Design the shaft of a 3,000 rpm servo motor, 5,000 a year. Stations along the axis, from the mounting face, rearward positive:

- −40 to −15: spline DIN 5480 W14 × 0.8 × 16 for the gearbox.
- 0 to 17: seal ring, bore 25, glued on.
- 19 to 34: bearing 6205, fixed both ways.
- 34 to 70: brake hub, bore 25, pressed against the bearing, 8 mm key.
- 77.5 to 133.5: rotor core, bore 30, 8 mm key; its length may grow by 0.3.
- 140 to 154: bearing 6204, free to float in its housing.
- 160 to 184: resolver rotor, bore 17, held by a tolerance ring 10 wide.

The gearbox loads the spline's middle with 530 N radially, and the shaft with 170 N axially. Torque reaches 18 N m from the motor and 22 N m from the brake. Front bearing, hub and seal ring go on from the front; core, rear bearing and resolver from the rear.

The spline decides the steel. At its 12.08 mm root, 22 N m gives 16 × 22,000/(π × 12.08³) = 64 MPa of shear, and the radial load adds 38 MPa of bending at its rear end. Reversing drive also wears the flanks. 42CrMo4 with a hardened spline carries that with a wide margin.

Diameters fall from a 36 mm collar toward both ends, so every part slides on from its own side. The collar, z = 70 to 77.5, is the stop for brake hub and rotor core. A circlip in front of the 6205 holds ring and hub against it. A second one, 0.3 behind the core's nominal end, allows for a long stack.

The shaft is turned from bar. Its bearing seats are ground 0.01 over size, with reliefs beside them for the wheel. The seal ring's seat is 0.03 under, to leave room for adhesive. A 1 mm fillet eases the step behind the spline's neck. The gaps of the spline fade out on a 10 mm radius, which avoids a sharp end.

The part in CadQuery (millimetres):

```python
"""Shaft."""

import math
import cadquery as cq

LEAD_IN = 0.5
FLANGE_L, BRAKE_HOUSING_L, END_RING_L, HOUSING_L, SHIELD_L = 10, 47.5, 20, 46.5, 36
Z_BRAKE_HOUSING = FLANGE_L  # each z is measured from the flange's face
Z_END_RING = Z_BRAKE_HOUSING + BRAKE_HOUSING_L
Z_HOUSING = Z_END_RING + END_RING_L
Z_SHIELD = Z_HOUSING + HOUSING_L
Z_COVER = Z_SHIELD + SHIELD_L
REGISTER_L = 3
PITCH = {3: 0.5, 4: 0.7, 5: 0.8}
FRONT_BEARING, Z_FRONT_BEARING = (25, 52, 15), 19  # 6205
REAR_BEARING, Z_REAR_BEARING = (20, 47, 14), 140  # 6204
SHEET, SHEETS = 0.5, 100
STACK = SHEET * SHEETS
Z_STACK = Z_HOUSING + REGISTER_L
STACK_PLAY = 0.3  # a stack's length strays by half a sheet
ROTOR_SEAT_D = 30
PLATE_T = 3
KEY_W = 8
KEY_H = 7
KEY_DEEP = 4
ROTOR_KEY, BRAKE_KEY = 50, 20
SHAFT_OUT, NECK_D, NECK_L = 40, 15.5, 4.7
SPLINE_M, SPLINE_TEETH, SPLINE_D, SPLINE_L = 0.8, 16, 13.84, 25  # DIN 5480 W14 x 0.8 x 16 x 8h
SPLINE_ANGLE, SPLINE_SHIFT, SPLINE_ROOT, SPLINE_THIN = 30, 0.2, 12.08, 0.03  # the same standard; the teeth are thinned into their tolerance
RUN_OUT_R = 10  # the gaps fade out behind their full length
CENTRE_SINK, CENTRE_THREAD, CENTRE_DEEP = 7.7, 12.5, 17  # DIN 332 D, M5
COLLAR_D, Z_COLLAR = 36, 70
ABUTMENT_D, RESOLVER_BORE, TAIL_SINK = 26, 17, 5
SEAT_OVER, ROTOR_OVER, RACE_UNDER = 0.01, 0.03, 0.03  # k5 under the bearings, the core's press, the race's glue
RELIEF_W, RELIEF_DEEP = 2, 0.3  # beside the ground seats
FRONT_CLIP = dict(groove=23.9, slot=1.3, t=1.2, lug=4.4, back=3)  # DIN 471 25 x 1.2
REAR_CLIP = dict(groove=28.6, slot=1.6, t=1.5, lug=5, back=3.5)  # DIN 471 30 x 1.5
Z_ROTOR_NUTS = Z_STACK + STACK + PLATE_T
Z_REAR_CLIP = Z_ROTOR_NUTS + STACK_PLAY
Z_BRAKE_KEY, Z_ROTOR_KEY = 55, Z_STACK + STACK / 2
RESOLVER_L = 24
GRIP_L, GRIP_DEEP = 10, 0.5  # the tolerance ring's groove
Z_SHAFT_END = Z_COVER + RESOLVER_L
Z_GRIP = Z_COVER + (RESOLVER_L - GRIP_L) / 2


def tan(degrees):
    return math.tan(math.radians(degrees))


def polar(r, angle):
    return r * math.cos(math.radians(angle)), r * math.sin(math.radians(angle))


def turned(*points):
    """The solid of revolution about z, from (radius, z)."""
    return cq.Workplane("XZ").polyline(points).close().revolve(360, (0, 0), (0, 1))


def drill_point(d, angle=140):
    return d / 2 / tan(angle / 2)


def tapped_hole(d, thread, deep):
    """A blind tapped hole with a countersunk mouth, from z = 0 upwards."""
    r, core = d / 2, (d - PITCH[d]) / 2
    return turned((0, 0), (r + 0.3, 0), (r, 0.3), (r, thread), (core, thread), (core, deep), (0, deep + drill_point(2 * core)))


FRONT_SEAT_R, ROTOR_SEAT_R, REAR_SEAT_R = (FRONT_BEARING[0] + SEAT_OVER) / 2, (ROTOR_SEAT_D + ROTOR_OVER) / 2, (REAR_BEARING[0] + SEAT_OVER) / 2
RACE_SEAT_R, Z_FRONT_CLIP = (FRONT_BEARING[0] - RACE_UNDER) / 2, Z_FRONT_BEARING - FRONT_CLIP["slot"]
Z_ROTOR_SEAT, Z_ROTOR_SEAT_END = Z_STACK - PLATE_T, Z_REAR_CLIP + 4
SHAFT_FRONT = [(SPLINE_D / 2 - 1, -SHAFT_OUT), (SPLINE_D / 2, 1 - SHAFT_OUT), (SPLINE_D / 2, -NECK_L - 0.8), (NECK_D / 2, -NECK_L), (NECK_D / 2, 0),
               (RACE_SEAT_R - LEAD_IN, 0), (RACE_SEAT_R, LEAD_IN), (RACE_SEAT_R, Z_FRONT_CLIP), (FRONT_SEAT_R, Z_FRONT_BEARING),
               (FRONT_SEAT_R, Z_COLLAR), (COLLAR_D / 2 - LEAD_IN, Z_COLLAR), (COLLAR_D / 2, Z_COLLAR + LEAD_IN)]
SHAFT_REAR = [(RESOLVER_BORE / 2 - 1, Z_SHAFT_END), (RESOLVER_BORE / 2 - 0.02, Z_SHAFT_END - 1), (RESOLVER_BORE / 2 - 0.02, Z_COVER),
              (REAR_SEAT_R - LEAD_IN, Z_COVER), (REAR_SEAT_R, Z_COVER - 1), (REAR_SEAT_R, Z_REAR_BEARING),
              (ABUTMENT_D / 2, Z_REAR_BEARING), (ABUTMENT_D / 2, Z_ROTOR_SEAT_END), (ROTOR_SEAT_R - LEAD_IN, Z_ROTOR_SEAT_END), (ROTOR_SEAT_R, Z_ROTOR_SEAT_END - 1),
              (ROTOR_SEAT_R, Z_ROTOR_SEAT), (COLLAR_D / 2 - LEAD_IN, Z_ROTOR_SEAT), (COLLAR_D / 2, Z_ROTOR_SEAT - LEAD_IN)]
NECK_FILLET = 1
FRONT_GROOVES = [(FRONT_CLIP["groove"], Z_FRONT_CLIP, FRONT_CLIP["slot"]), (FRONT_BEARING[0] - 2 * RELIEF_DEEP, Z_COLLAR - RELIEF_W, RELIEF_W)]
REAR_GROOVES = [(RESOLVER_BORE - 2 * GRIP_DEEP, Z_GRIP, GRIP_L), (REAR_BEARING[0] - 2 * RELIEF_DEEP, Z_REAR_BEARING, RELIEF_W),
                (REAR_CLIP["groove"], Z_REAR_CLIP, REAR_CLIP["slot"]), (ROTOR_SEAT_D - 2 * RELIEF_DEEP, Z_ROTOR_SEAT, RELIEF_W)]
KEYWAYS = [(FRONT_BEARING[0], Z_BRAKE_KEY, BRAKE_KEY), (ROTOR_SEAT_D, Z_ROTOR_KEY, ROTOR_KEY)]


def spline_flank(r):
    """The point at that radius on the upper involute of a gap that lies on +x."""
    pitch_r, angle = SPLINE_M * SPLINE_TEETH / 2, math.radians(SPLINE_ANGLE)
    thick = SPLINE_M * (math.pi / 2 + 2 * SPLINE_SHIFT * math.tan(angle)) - SPLINE_THIN
    roll = math.acos(pitch_r * math.cos(angle) / r)
    return polar(r, 180 / SPLINE_TEETH - math.degrees(thick / 2 / pitch_r + math.tan(angle) - angle - math.tan(roll) + roll))


def spline_gap():
    """One gap, on +x, with its run-out."""
    root, middle, tip = [spline_flank(r) for r in (SPLINE_ROOT / 2, SPLINE_M * (SPLINE_TEETH / 2 + SPLINE_SHIFT), SPLINE_D / 2 + 0.1)]
    end = SPLINE_L - SHAFT_OUT
    section = (
        cq.Workplane("XY", origin=(0, 0, end))
        .moveTo(*root)
        .threePointArc(middle, tip)
        .lineTo(tip[0], -tip[1])
        .threePointArc((middle[0], -middle[1]), (root[0], -root[1]))
        .close()
    )
    axis_x = SPLINE_ROOT / 2 + RUN_OUT_R
    run_out = (
        cq.Workplane("XY", origin=(0, 0, end))
        .add(section.val())
        .toPending()
        .revolve(27, (axis_x, 0), (axis_x, 1))
    )
    return section.extrude(-SPLINE_L).union(run_out)


shaft = turned((0, -SHAFT_OUT), *SHAFT_FRONT, *SHAFT_REAR[::-1], (0, Z_SHAFT_END))
neck_box = NECK_D / 2 + 0.2
shaft = shaft.edges(
    cq.selectors.BoxSelector((-neck_box, -neck_box, -0.1), (neck_box, neck_box, 0.1), boundingbox=True)
).fillet(NECK_FILLET)

for d, z, width in FRONT_GROOVES + REAR_GROOVES:
    shaft = shaft.cut(cq.Workplane("XY", origin=(0, 0, z)).circle(COLLAR_D).circle(d / 2).extrude(width))

gap = spline_gap()
for i in range(SPLINE_TEETH):
    shaft = shaft.cut(gap.rotate((0, 0, 0), (0, 0, 1), (i + 0.5) * 360 / SPLINE_TEETH))

shaft = (
    shaft
    .cut(tapped_hole(5, CENTRE_THREAD, CENTRE_DEEP).translate((0, 0, -SHAFT_OUT)))
    .cut(turned((0, -SHAFT_OUT), (CENTRE_SINK / 2, -SHAFT_OUT), (0, CENTRE_SINK / 2 / tan(30) - SHAFT_OUT)))
    .cut(turned((0, Z_SHAFT_END), (TAIL_SINK / 2, Z_SHAFT_END), (0, Z_SHAFT_END - TAIL_SINK / 2 / tan(30))))
)

for d, z, length in KEYWAYS:
    seat = cq.Plane(origin=(d / 2 - KEY_DEEP, 0, z), xDir=(0, 0, 1), normal=(1, 0, 0))
    shaft = shaft.cut(cq.Workplane(seat).slot2D(length, KEY_W).extrude(KEY_H))

result = shaft
```
